At the back of a servo motor, a lid protects the feedback board from water jets and knocks, and a fitter has to get it off again after years in a dirty cell. Taking the joint face as datum, it closes a round 96 mm opening in a body about 104 mm square, with four M4 threads at x ±46, y ±26, and wires behind the board rise to about 2 mm short of that face. The body's corners are hollowed, about 8.5 mm in radius, round the four screws that hold it to the motor, at x and y ±43.5, and the lid has to leave them open. The motor's yearly volume is 3,000, one lid each.

A thin lid with all its shape along one axis suits die casting, so it is A380 with a 3 mm wall. The joint face, the spigot, its groove and the screw holes are cut afterwards.

The spigot is 95.9 mm across and 6 mm long, loose enough to come off by hand. Its groove squeezes a 1.5 mm O-ring by 23 %. The ring seals on the bore, so the joint face needn't be perfect, and the four 4.5 mm holes lie outside it.

The flange is 4 mm thick. A round dome rises to 10 mm and puts its inner face 7 mm behind the joint, which leaves about 9 mm over the wires.

An O-ring sticks with age. Two notches under the rim, 10 mm wide, 5 mm deep and 1.5 mm high on opposite sides, take a blade to lift the lid without marking the seal.

The part in CadQuery (millimetres):

```python
"""Rear cover."""

import cadquery as cq

LEAD = 0.5  # lead-in chamfers
EASY_SLIP = 0.1
GROOVE_W = 2
GROOVE_DEEP = 1.15
CLEARANCE = {3: 3.4, 4: 4.5, 5: 5.5}
FRAME = 115
REAR_BOLT = 43.5
SHIELD_NOOK = 7
COVER_W, COVER_T, COVER_H, COVER_WALL, DOME_D = 104, 4, 10, 3, 90
COVER_SPIGOT_D, COVER_SPIGOT_L, COVER_ORING_Z = 96, 6, -2.5
COVER_SCREWS = [(x * 46, y * 26) for x, y in ((1, 1), (-1, 1), (-1, -1), (1, -1))]
PRY_W, PRY_DEEP, PRY_H, PRY_X = 10, 5, 1.5, 22  # two notches under the rim, for a blade


def corners(side):
    return [(x * side / 2, y * side / 2) for x, y in ((1, 1), (-1, 1), (-1, -1), (1, -1))]


def revolved(*points):
    """Half section about z through (radius, z) points, revolved; a third number rounds that corner."""
    half = cq.Sketch().polygon([p[:2] for p in (*points, points[0])])
    for p in points:
        if len(p) > 2:
            corner = cq.selectors.NearestToPointSelector((p[0], p[1], 0))
            half = half.reset().vertices(corner).fillet(p[2])
    return cq.Workplane("XZ").placeSketch(half.reset()).revolve(360, (0, 0, 0), (0, 1, 0))


def nooked_square(side, nook):
    """The lid's outline, open at the corners for the screws that hold the body to the motor."""
    return (
        cq.Sketch()
        .rect(side, side)
        .push(corners(2 * (REAR_BOLT - nook) + side / 2))
        .rect(side / 2, side / 2, mode="s")
        .reset()
        .vertices("not (>X or <X or >Y or <Y)")
        .fillet(nook)
        .reset()
        .vertices(">X or <X or >Y or <Y")
        .fillet(4)
        .reset()
    )


def spigot_groove(d, slip, z):
    """The corners of an O-ring groove in a spigot, toward +z."""
    r = (d - slip) / 2
    return (r, z - GROOVE_W / 2), (d / 2 - GROOVE_DEEP, z - GROOVE_W / 2), (d / 2 - GROOVE_DEEP, z + GROOVE_W / 2), (r, z + GROOVE_W / 2)


COVER_SPIGOT = [((COVER_SPIGOT_D - EASY_SLIP) / 2 - LEAD, -COVER_SPIGOT_L), ((COVER_SPIGOT_D - EASY_SLIP) / 2, LEAD - COVER_SPIGOT_L), *spigot_groove(COVER_SPIGOT_D, EASY_SLIP, COVER_ORING_Z),
                ((COVER_SPIGOT_D - EASY_SLIP) / 2, 0)]
COVER_STOCK = 0.5


def cover_room():
    rim, dome = -COVER_SPIGOT_L - COVER_STOCK, DOME_D / 2
    return revolved((0, rim), (dome - 0.6, rim), (dome - 1.2, COVER_T - 2, 3), (dome - 3.6, COVER_H - COVER_WALL, 2), (0, COVER_H - COVER_WALL))


def pry_notches():
    notch = (
        cq.Workplane("XY", origin=(PRY_X, COVER_W / 2, -COVER_STOCK))
        .placeSketch(cq.Sketch().rect(PRY_W, 2 * PRY_DEEP).vertices().fillet(2).reset())
        .extrude(PRY_H + COVER_STOCK, taper=10)
        .faces(">Z")
        .edges()
        .fillet(0.8)
    )
    return notch.union(notch.rotate((0, 0, 0), (0, 0, 1), 180))


def cover_casting():
    rim, spigot, dome = -COVER_SPIGOT_L - COVER_STOCK, COVER_SPIGOT_D / 2 + COVER_STOCK, DOME_D / 2
    return (
        cq.Workplane("XY", origin=(0, 0, -COVER_STOCK))
        .placeSketch(nooked_square(COVER_W, SHIELD_NOOK + 1.5))
        .extrude(COVER_T + COVER_STOCK, taper=3)
        .faces(">Z")
        .edges()
        .fillet(1)
        .union(revolved((0, rim), (spigot - 0.2, rim), (spigot + 0.1, -COVER_STOCK, 0.8), (spigot + 2, -COVER_STOCK), (spigot + 2, COVER_T), (dome + 1.5, COVER_T, 1.5), (dome - 1.5, COVER_H, 4), (0, COVER_H)))
        .cut(cover_room())
        .cut(pry_notches())
    )


cover = (
    cover_casting()
    .intersect(revolved((0, -COVER_SPIGOT_L), *COVER_SPIGOT, (FRAME, 0), (FRAME, 2 * COVER_H), (0, 2 * COVER_H)))
    .copyWorkplane(cq.Workplane("XY", origin=(0, 0, COVER_H)))
    .pushPoints(COVER_SCREWS)
    .hole(CLEARANCE[4])
)

result = cover
```
